Closes the back of the upper tail motor in a toy drone. The motor hangs shaft down, so its 0.27 N thrust pushes it towards this part.

- Datum: the plate round the motor, z = 0 on the motor's axis, z away from the propeller; mm.
- The 7 mm can ends at z = 5.7. A foam pad 2.5 thick lies on it and should be squeezed to 1.7.
- Two posts on the plate, on ±x: radius 4.3 to 6.5, 2.8 wide, 3.8 high.
- A boss at y = 7.3 has its top at z = 1.7 and a 1.1 pilot hole for a 1.4 screw.
- Two 0.6 leads come over the can's rim and run down its −y side.
- Air must get out.
- Removable with a screwdriver; 100,000 a year.

The pad fixes the height. The inside of the cap's top has to lie at 5.7 + 1.7 = 7.4 mm, and a 1.1 mm top makes it 8.5 mm high. It is a PP cup, injection moulded, 11.1 mm across at the rim, with 1° of draft.

A slot 3.0 mm wide crosses both side walls. Its lower part fits over the posts with 0.1 mm on each side, so they take any twist, and the part above them stays open as a window for air. That leaves one screw to hold the cap down, through a 1.5 mm lug.

The bore leaves about 1 mm beside the can, enough for the 0.6 mm leads. Three inner ribs end about 0.1 mm from the can and steady it. They stand at 90°, −40° and −140°, which keeps the leads' side free.

CAD program (build123d, mm):

```python
"""Tail cap."""

import functools
import math
from build123d import *

WALL = 1.1
DRAFT, RIB_DRAFT = 1, 0.7
PLAY = 0.2  # between mouldings
MOTOR_D = 7
MOTOR_L = 20
PAD_ROOM = 1.7
HUB_TOP = 14.3
POST_W = 2.8
CAP_R, CAP_H = 5.55, MOTOR_L + PAD_ROOM + WALL - HUB_TOP
LUG_R, LUG_Z, LUG_W, LUG_T = 7.3, 1.7, 3.6, 1.5  # the screw behind each cap
CAP_RIB_ANGLES = (90, -40, -140)  # they steady cap and can on each other
CLEAR_D = 1.6


def bosses(places, d, z0, z1, draft=-RIB_DRAFT):
    """Round bosses or core pins, d across at z0, which narrow toward z1 by the draft or widen if it is negative."""
    far_r = d / 2 - abs(z1 - z0) * math.tan(math.radians(draft))
    return [Solid.make_cone(d / 2, far_r, abs(z1 - z0), Plane((x, y, z0), z_dir=(0, 0, z1 - z0))) for x, y in places]


def block(x0, x1, width, z0, z1, draft=-RIB_DRAFT):
    """A rib or blade from x0 to x1 at z0, which narrows toward z1 by the draft or widens if it is negative."""
    high = abs(z1 - z0)
    inset, base = high * math.tan(math.radians(draft)), Plane((x0, (z1 > z0) * width - width / 2, z0), (1, 0, 0), (0, z0 - z1, 0))
    return Solid.make_wedge(x1 - x0, high, width, inset, inset, x1 - x0 - inset, width - inset, base)


def around(shape, angles):
    return [Rot(0, 0, angle) * shape for angle in angles]


def cap_slots():
    """The hub's posts fill the lower half of these slots; the rest are windows."""
    return block(-CAP_R - 1, CAP_R + 1, POST_W + PLAY, -0.5, CAP_H - WALL, 0.5)


@functools.cache
def make_tail_cap():
    """Its origin lies in the rim, which stands on the hub plate."""
    with BuildPart() as cap:
        with BuildSketch():
            Circle(CAP_R)
        extrude(amount=CAP_H, taper=DRAFT)
        fillet(cap.edges().sort_by(Axis.Z)[-1], 0.4)
        with BuildSketch(Plane.XY.offset(LUG_Z)):
            with Locations((0, LUG_R - 1.5)):
                SlotCenterToCenter(3, LUG_W, rotation=90)
        extrude(amount=LUG_T)
        with Locations((0, LUG_R, LUG_Z + LUG_T)):
            Hole(CLEAR_D / 2, LUG_T)
        add(bosses([(0, 0)], 2 * (CAP_R - WALL) + 0.2, 0, CAP_H - WALL, DRAFT), mode=Mode.SUBTRACT)
        add(around(block(MOTOR_D / 2 + 0.05, CAP_R - 0.4, 1.2, CAP_H - WALL / 2, 1, RIB_DRAFT), CAP_RIB_ANGLES))
        add(cap_slots(), mode=Mode.SUBTRACT)
    return cap.part


result = make_tail_cap()
```
